A control cabinet hangs under a conveyor on two upright posts, 80 a year. Heights count from the cabinet's floor. Each post is welded at its top to the underside of a flat steel bar, 404 mm up, and the cabinet's back is held to its front, over seal rings 1.6 mm thick. The back wall has M6 threads 40 and 360 mm up on each post's centre line, and the screws go in from behind with a 14 mm washer under the head. A cable trunking lies on one side of one post, with M3 screws 70 and 290 mm up; both posts are to be alike. The posts share about 13 kg, whose middle is some 90 mm in front of them.

The load is small: 128 N at 90 mm is 11.5 N m, shared by two posts. In S235 tube of 30 x 30 x 3 mm, with a section modulus near 1,400 mm³ across the upper screw's holes, that is about 4 MPa. The wall is chosen for the screws instead. An M3 thread gets six turns in 3 mm, so the trunking needs no nuts inside the tube.

The tube is sawn to 404 mm, so it ends level with the cabinet's floor. For each cabinet screw the rear wall has a 16 mm hole, through which head, 14 mm washer and key pass, and the front wall an 8 mm hole. The screw then clamps one wall only. A long screw through both walls would squeeze the tube. The 8 mm hole gives an M6 screw 1 mm each way, which takes up what welding shifts. Powder coating follows welding, with the M3 threads masked.

The model, in CadQuery:

```python
"""Hanger post. Each cabinet screw passes the rear wall and bears on the front one."""

import cadquery as cq

PROFILE_Z = 689
TUBE_W = 30
POST_WALL, POST_R = 3, 4.5  # the tube's wall, on which the cabinet's screws bear, and its outer corner radius
CAB_H = 400
CAB_Z = 477
HANGER_BOLT_Z = 160
HANGER_HOLE = 8
HANGER_ACCESS = 16
HANGER_BAR_T = 8
HANGER_L = PROFILE_Z - HANGER_BAR_T - CAB_Z + CAB_H / 2
DUCT_SCREW_ZS = (70, 290)

part = (
    cq.Workplane("XY")
    .rect(TUBE_W, TUBE_W)
    .extrude(HANGER_L)
    .edges("|Z")
    .fillet(POST_R)
    .faces("<Z or >Z")
    .shell(-POST_WALL)
)
part = (
    part.copyWorkplane(cq.Workplane("ZX", origin=(0, TUBE_W / 2, 0)))
    .pushPoints([(CAB_H / 2 + s * HANGER_BOLT_Z, 0) for s in (-1, 1)])
    .cboreHole(HANGER_HOLE, HANGER_ACCESS, POST_WALL)
)
part = (
    part.copyWorkplane(cq.Workplane("ZY", origin=(-TUBE_W / 2, 0, 0)))
    .pushPoints([(z, 0) for z in DUCT_SCREW_ZS])
    .hole(3, POST_WALL)
)

result = part
```
